This shaft turns the ball of a 3 in valve. Heights are in mm above the ball's centre.

- Ball: 120 across, slot 14 wide, floor at 47, curved to R50; the ball slides 0.5 along it. An earthing spring, 4.5 across and 13 long free, stands in your foot and presses on the floor.
- Body: you enter from below. A soft bearing, 24.6 × 32.9 × 3, lies under a ledge at 69 with a 25.5 hole.
- Packing for a 24.5 shaft, 75 to 92; guide sleeve up to 108.
- Stop plate, 8 thick, from 114.5, sinking 3; D hole for 24 round, flat 8.5 from the axis and square to the length of the ball's slot.
- Circlip DIN 471 24 × 1.2, underside at 130.2.
- Handle: 24 round, 17 across flats, M10 screw; top at 146.5.

Loads: 126 N m; 360 N sideways at the handle; 19 bar pushing out, 29 in test. It must never blow out. Corrosive cargo; 2,000 a year.

Pressure must not expel it, so a 32 mm head sits under the 25.5 mm hole and bears on the soft ring.

I turn it from cold drawn 316 with a yield of 515 MPa, then mill flats and blade and polish the sealing length. The strength is needed at the stop, where 126 N m puts 2 · 126,000 / (8 · 8.47²) = 439 MPa on the flat once it has bedded. Twist at the handle is mild: even a 17 mm round with a 10 mm hole would see 148 MPa.

The shaft is 24.5 mm up to 109, then leads down to 24, so packing slides on without touching flats or groove. One flat starts at 111, which lets the stop sink 3 mm; the other starts at 133, for the handle only.

The blade is 13.8 mm thick. Its foot, curved to 45 mm radius, stays 0.5 mm off the slot's floor at the axis. A 5 × 9.5 mm hole there holds the spring at 10 mm long.

CAD program (CadQuery, mm):

```python
"""Stem."""

from math import radians, sqrt, tan
import cadquery as cq

STEM_D, STEM_TOP, STEM_AF, STEM_CHAMFER = 24, 146.5, 17, 1.5
SHANK_D, SHANK_TOP, SHANK_LEAD = 24.5, 109, 1  # the sealing length is thicker, so that the packing passes clear of flats and groove
LONG_FLAT, SHORT_FLAT = 111, 133  # heights at which the flats end; the stop can follow the gland down by 3
HANDLE_THREAD, HANDLE_PITCH = 10, 1.5
HANDLE_TAPPED, HANDLE_DRILLED = 16, 19
HEAD_D, SHOULDER, BLADE_W, BLADE_TOP, BLADE_TIP, BLADE_R = 32, 66, 13.8, 61, 47.5, 45
GROUND_HOLE = 5
GROUND_DEEP = 9.5
RING_AT = 130.2
RING_T = 1.2
GROOVE_D, GROOVE_W = 22.9, 1.3
BREAK = 0.5  # chamfer at the tapped hole


def leg(radius, other):
    """The second coordinate of a point on a circle."""
    return sqrt(radius**2 - other**2)


def turned(points):
    """A ring or pin about z, from its half section as radius and height."""
    return cq.Workplane("XZ").polyline(points).close().revolve(360, (0, 0), (0, 1))


def tapped_hole(d, pitch, tapped, drilled):
    """The room that drill, countersink and tap leave, from z = 0 down."""
    core = round(d - pitch, 1) / 2
    return turned([(0, 0), (0, -drilled - core * tan(radians(20))), (core, -drilled), (core, -tapped), (d / 2, -tapped), (d / 2, -BREAK), (d / 2 + BREAK, 0)])


r, head = STEM_D / 2, HEAD_D / 2
rim = (head, BLADE_TIP + BLADE_R - leg(BLADE_R, head))
stem = (
    cq.Workplane("XZ")
    .polyline([
        rim, (head, SHOULDER), (SHANK_D / 2, SHOULDER), (SHANK_D / 2, SHANK_TOP), (r, SHANK_TOP + SHANK_LEAD),
        (r, RING_AT + RING_T - GROOVE_W), (GROOVE_D / 2, RING_AT + RING_T - GROOVE_W), (GROOVE_D / 2, RING_AT + RING_T),
        (r, RING_AT + RING_T), (r, STEM_TOP - STEM_CHAMFER), (r - STEM_CHAMFER, STEM_TOP), (0, STEM_TOP), (0, BLADE_TIP),
    ])
    .threePointArc((head / 2, BLADE_TIP + BLADE_R - leg(BLADE_R, head / 2)), rim)
    .close()
    .revolve(360, (0, 0), (0, 1))
)

# flats for stop and handle
for y, z in ((-STEM_AF / 2 - r / 2, LONG_FLAT), (STEM_AF / 2 + r / 2, SHORT_FLAT)):
    stem = stem.cut(cq.Workplane("XY", origin=(0, y, z)).rect(STEM_D, r).extrude(STEM_TOP))

# sides of the blade
sides = (
    cq.Workplane("XY", origin=(0, 0, BLADE_TOP))
    .rarray(BLADE_W + head, 1, 2, 1)
    .rect(head, HEAD_D)
    .extrude(-HEAD_D)
)
stem = stem.cut(sides)

stem = stem.cut(tapped_hole(HANDLE_THREAD, HANDLE_PITCH, HANDLE_TAPPED, HANDLE_DRILLED).translate((0, 0, STEM_TOP)))
stem = stem.cut(cq.Workplane("XY").circle(GROUND_HOLE / 2).extrude(BLADE_TIP + GROUND_DEEP))

result = stem
```
